Each of a cart's two fixed centre wheels needs a holder, 6,000 a year in all. Datum: the underside of the frame's crossmember, directly above the wheel's centre. The crossmember is 70 mm wide in the direction of travel and has a 10 mm jig hole at the datum.

The wheel is 203 mm in diameter and 51 mm wide, with its axle 114.5 mm below the datum. A sleeve 60 mm long runs through its bearings, and an M12 bolt with a plain shank must clamp the holder onto the sleeve's ends. Washer and bolt head add 9.1 mm on the outside, and must stay within 45 mm of the wheel's centre plane.

The wheel carries 4,650 N, and 930 N sideways at the floor when the cart is turned. The holder is welded to the crossmember, then painted.

A U-shaped fork holds the bolt at both ends, and its legs can spring in to grip the sleeve. The inside is 60 mm wide, to match the sleeve.

The side force decides the thickness. Taking each leg as a plain cantilever, 465 N x 109.5 mm gives 51 N·m at the crown. A leg 70 mm wide and 5 mm thick then sees 175 MPa. The wheel's load and its tilting about the axle add some 11 MPa as push in one leg, still within S235. With 5 mm legs the bolt head ends 44.1 mm out, inside the limit.

The crown is as long as the crossmember is wide, and clears the tyre by 8 mm. Below it the legs taper to a 23 mm radius round the axle. The axle holes are 13 mm, so they still line up after bending.

A progressive die pierces, trims and folds it. The inside radius is only one thickness, so the legs lie along the strip and the bends cross its grain.

The model, in CadQuery:

```python
"""Fork."""

from math import cos, radians, sin
import cadquery as cq

DECK_Z = 266
SKIRT_H = 50
SKIRT_Z = DECK_Z - SKIRT_H
WHEEL_R = 101.5
SLEEVE_L = 60
FORK_T, FORK_L, FORK_TAPER, FORK_END_R = 5, 70, 9, 23
FORK_W, FORK_DROP = SLEEVE_L + 2 * FORK_T, SKIRT_Z - WHEEL_R
FORK_STRAIGHT = FORK_DROP - (FORK_L / 2 * cos(radians(FORK_TAPER)) - FORK_END_R) / sin(radians(FORK_TAPER))
JIG_HOLE = 10
AXLE_HOLE = 13


def u_section(length, width, depth, t, radius):
    """Sheet folded to a U that stands on its web, with this inside radius."""
    outside = (
        cq.Workplane("XY")
        .box(length, width, depth, centered=(True, True, False))
        .edges("|X and <Z")
        .fillet(radius + t)
    )
    inside = (
        cq.Workplane("XY", origin=(0, 0, t))
        .box(length, width - 2 * t, depth, centered=(True, True, False))
        .edges("|X and <Z")
        .fillet(radius)
    )
    return outside.cut(inside)


def fork_leg():
    """The fork from the side: straight under the crown, then tapering to a round end about the axle."""
    end_x = FORK_END_R * cos(radians(FORK_TAPER))
    end_z = -FORK_DROP - FORK_END_R * sin(radians(FORK_TAPER))
    return (
        cq.Workplane("XZ")
        .moveTo(-FORK_L / 2, -FORK_STRAIGHT)
        .lineTo(-FORK_L / 2, 0)
        .lineTo(FORK_L / 2, 0)
        .lineTo(FORK_L / 2, -FORK_STRAIGHT)
        .lineTo(end_x, end_z)
        .threePointArc((0, -FORK_DROP - FORK_END_R), (-end_x, end_z))
        .close()
        .moveTo(0, -FORK_DROP)
        .circle(AXLE_HOLE / 2)
        .extrude(FORK_W, both=True)
    )


fork = (
    u_section(FORK_L, FORK_W, FORK_DROP + FORK_END_R, FORK_T, radius=FORK_T)
    .rotate((0, 0, 0), (1, 0, 0), 180)
    .intersect(fork_leg())
    .faces(">Z")
    .workplane(origin=(0, 0, 0))
    .hole(JIG_HOLE)
)

result = fork
```
